Floor and side walls of a plug-in power supply's case, which slides into a cage. Datum: x right of centre, y back from the module's front face, z up from the underside; mm.

- Cage guides: 78 wide, 41 high; nothing may stand proud.
- Case from y 33.2 to 211. A cage key needs a slot at x 8 to 13, 8 deep from the rear.
- Contents need 76.4 between the walls.
- Circuit board: underside at z 4, M3 seats at (-30.5, 41), (28, 72), (31.5, 203).
- M3 screws through the walls (y, z): bulkhead, both sides (39.5, 10.5), (39.5, 22); cover, left (41, 34.5), right (49, 34.5), both (204, 34.5); heat sink, left (173.5, 16), (181.5, 16).
- Cover tongues 0.8 thick, y 112 to 131, lie flush across both wall tops.
- A transformer by the left wall at y 124 needs air; no 12 mm finger may enter.
- Pull: 150 N forward, through the six front screws.
- 20,000 a year.

The base has to hold everything and still slide, so every fastener ends flush. I make it as one channel of 0.8 mm galvanised steel, DX51D, which leaves 76.4 mm between the walls. At 20,000 a year a progressive die pays; it asks for one thickness and 1 mm inside bends.

The M3 screws get 120° countersinks, 5.6 mm across and 0.58 deep. A 90° one would need 1.0 mm, more than the sheet. The pull is light: even if two screws took all of it, 75/(3 x 0.8) = 31 N/mm² of bearing.

The board's seats are self-clinching standoffs pressed in from below. Their 5.4 mm holes are punched plain; the press sinks the hexagon heads flush into the sheet.

Notches 0.8 deep and 19.4 long in the wall tops take the tongues with 0.2 mm play at each end. Two upright slots, 20 x 3.2, let air in at the transformer and keep a finger out. The key's slot is cut in the floor's rear edge.

CAD program (FreeCAD, mm):

```python
"""Base."""

import math

import FreeCAD as App
import Part
from FreeCAD import Vector

WIDTH, LENGTH, HEIGHT = 78, 211, 41
CASE_T = 0.8
BEND_R = 1
INSIDE = WIDTH / 2 - CASE_T  # inner face of a side wall
CAP_DEPTH, SEAM = 33, 0.2
CASE_FRONT = CAP_DEPTH + SEAM
TONGUE_Y = (112, 131)
VENT_L = 20
VENT_W = 3.2
VENT_Z = 17
VENT_Y = (124, 130)
SEAT_HOLE = 5.4
SEAT_HEAD = 6.4
SEATS = [(-30.5, 41), (28, 72), (31.5, 203)]  # the wall sink carries the board's fourth corner
NOTCH_X, NOTCH_L = (8, 13), 8  # in the floor's rear edge: the cage's key stops a module that is upside down
HEAD_D = 5.6
CONE = 120
CSK_HOLE = 3.6
COVER_SCREWS = [(side, y, 34.5) for side, y in ((-1, 41), (-1, 204), (1, 49), (1, 204))]  # side, y, z
BULKHEAD_SCREWS = [(side, 39.5, z) for side in (-1, 1) for z in (10.5, 22)]
WALL_SINK_SCREWS = [(-1, 173.5, 16), (-1, 181.5, 16)]

X, Y, Z = Vector(1, 0, 0), Vector(0, 1, 0), Vector(0, 0, 1)


def edges_along(shape, axis):
    """The straight edges parallel to an axis."""
    return [
        e for e in shape.Edges
        if isinstance(e.Curve, Part.Line) and e.Curve.Direction.cross(axis).Length < 1e-6
    ]


def trough(width, z, r):
    """A block over the length of the base, from z up, with its two long lower edges rounded."""
    block = Part.makeBox(width, LENGTH - CASE_FRONT, HEIGHT, Vector(-width / 2, CASE_FRONT, z))
    return block.makeFillet(r, [e for e in edges_along(block, Y) if abs(e.CenterOfMass.z - z) < 1e-6])


def vent(y):
    """An upright slot through the left wall."""
    x, r = -WIDTH / 2, VENT_W / 2
    low, high = VENT_Z - VENT_L / 2 + r, VENT_Z + VENT_L / 2 - r
    outline = Part.Wire([
        Part.LineSegment(Vector(x, y + r, low), Vector(x, y + r, high)).toShape(),
        Part.Arc(Vector(x, y + r, high), Vector(x, y, high + r), Vector(x, y - r, high)).toShape(),
        Part.LineSegment(Vector(x, y - r, high), Vector(x, y - r, low)).toShape(),
        Part.Arc(Vector(x, y - r, low), Vector(x, y, low - r), Vector(x, y + r, low)).toShape(),
    ])
    return Part.Face(outline).extrude(X * (2 * CASE_T))


def countersunk(hole_d, head_d, point, direction):
    """A hole through the sheet with its countersink, from a point on the outer face inwards."""
    depth = head_d / 2 / math.tan(math.radians(CONE / 2))
    hole = Part.makeCylinder(hole_d / 2, CASE_T, point, direction)
    return hole.fuse(Part.makeCone(head_d / 2, 0, depth, point, direction))


knee = BEND_R + CASE_T
base = trough(WIDTH, 0, knee).cut(trough(2 * INSIDE, CASE_T, BEND_R))
base = base.makeFillet(0.8, [e for e in edges_along(base, X) if abs(e.CenterOfMass.z - HEIGHT) < 1e-6])

notch = Part.makeBox(
    NOTCH_X[1] - NOTCH_X[0], 2 * NOTCH_L, 2 * CASE_T, Vector(NOTCH_X[0], LENGTH - NOTCH_L, -CASE_T)
)
notch = notch.makeFillet(1, edges_along(notch, Z))
tongues = Part.makeBox(
    WIDTH + 2,
    TONGUE_Y[1] - TONGUE_Y[0] + 2 * SEAM,
    CASE_T + 1,
    Vector(-WIDTH / 2 - 1, TONGUE_Y[0] - SEAM, HEIGHT - CASE_T),
)
tongues = tongues.makeFillet(0.4, edges_along(tongues, X))
base = base.cut(notch).cut(tongues)
for y in VENT_Y:
    base = base.cut(vent(y))

# the seats as pressed, not as punched: a cone, open downwards, stands for each sunk hexagon head
for x, y in SEATS:
    base = base.cut(countersunk(SEAT_HOLE, SEAT_HEAD, Vector(x, y, 0), Z))

for side, y, z in COVER_SCREWS + BULKHEAD_SCREWS + WALL_SINK_SCREWS:
    base = base.cut(countersunk(CSK_HOLE, HEAD_D, Vector(side * WIDTH / 2, y, z), X * -side))

result = base.removeSplitter()
Part.show(result)
```
